A high-voltage feedthrough on an ion pump needs the tube that separates its live end from its earthed end, at up to 7 kV. Air is inside the tube and ultra-high vacuum outside, and the seal must leak less than 10⁻¹⁰ mbar L/s.

A thin metal cup seals over each end. Both cups are 10 mm outside with a 9.1 mm bore, and each needs a stop to butt against while the stack is joined in a furnace. With the earthed cup's rim as datum, the cable plug's soft nose, 5.8 mm across, runs through the tube and ends 24 mm further on, where it must already be inside the live cup. An earthed steel tube of 15 mm bore surrounds everything; keep 2.5 mm from it.

Allow at least 7 mm along the surface between the cups in vacuum, and 20 mm in air. Air pressure pushes the live cup away with 7 N. Bakes go to 300 °C. One per pump, 1,000 pumps a year.

Holding 7 kV, sealing ultra-high vacuum and surviving 300 °C leaves alumina as the practical choice. The tube is pressed and fired, and then the two seal bands are ground and metallised. Fired surfaces are not accurate enough for a braze gap of 0.05 mm a side.

The bands are 9 mm across and 3 mm long. Between them a 10 mm collar gives each cup a 0.5 mm step to butt against, and it is flush with the cups, so it comes no nearer to the steel tube than they do.

The collar is 14 mm long, which gives 7 / 14 = 0.5 kV/mm along the vacuum side. In air the path runs across both end faces and through the 20 mm bore, over 22 mm in all. The far end lies 17 mm past the earthed cup's rim, so the plug's nose reaches 7 mm beyond it into the live cup.

The 6 mm bore clears the nose by 0.1 mm a side, with its edges chamfered 0.3 mm to lead it in. The wall at the bands is 1.5 mm, and the 7 N pull gives only 7 / 35 = 0.2 MPa.

The part in build123d (millimetres):

```python
"""Insulator. The cups butt on its collar and shrink on to its two metallised bands.

The live end is on z = 0, and the earthed cup's rim lies at z = 17.
"""

from build123d import *

TIP_CHAMFER = 0.3
INSULATOR_BORE = 6
INSULATOR_D, INSULATOR_L, BAND_D, BAND_L = 10, 20, 9, 3
UP = (Align.CENTER, Align.CENTER, Align.MIN)


def barrel(d, z0, z1, mode=Mode.ADD):
    """One diameter of a round piece."""
    with Locations((0, 0, z0)):
        Cylinder(d / 2, z1 - z0, align=UP, mode=mode)


def ring(outside, bore, length):
    with BuildPart() as p:
        barrel(outside, 0, length)
        Hole(bore / 2)
    return p.part


with BuildPart() as p:
    barrel(BAND_D, 0, INSULATOR_L)
    Hole(INSULATOR_BORE / 2)
    chamfer(p.edges().filter_by(GeomType.CIRCLE).group_by(SortBy.RADIUS)[0], TIP_CHAMFER)
    add(Pos(0, 0, BAND_L) * ring(INSULATOR_D, BAND_D, INSULATOR_L - 2 * BAND_L))

result = p.part
```
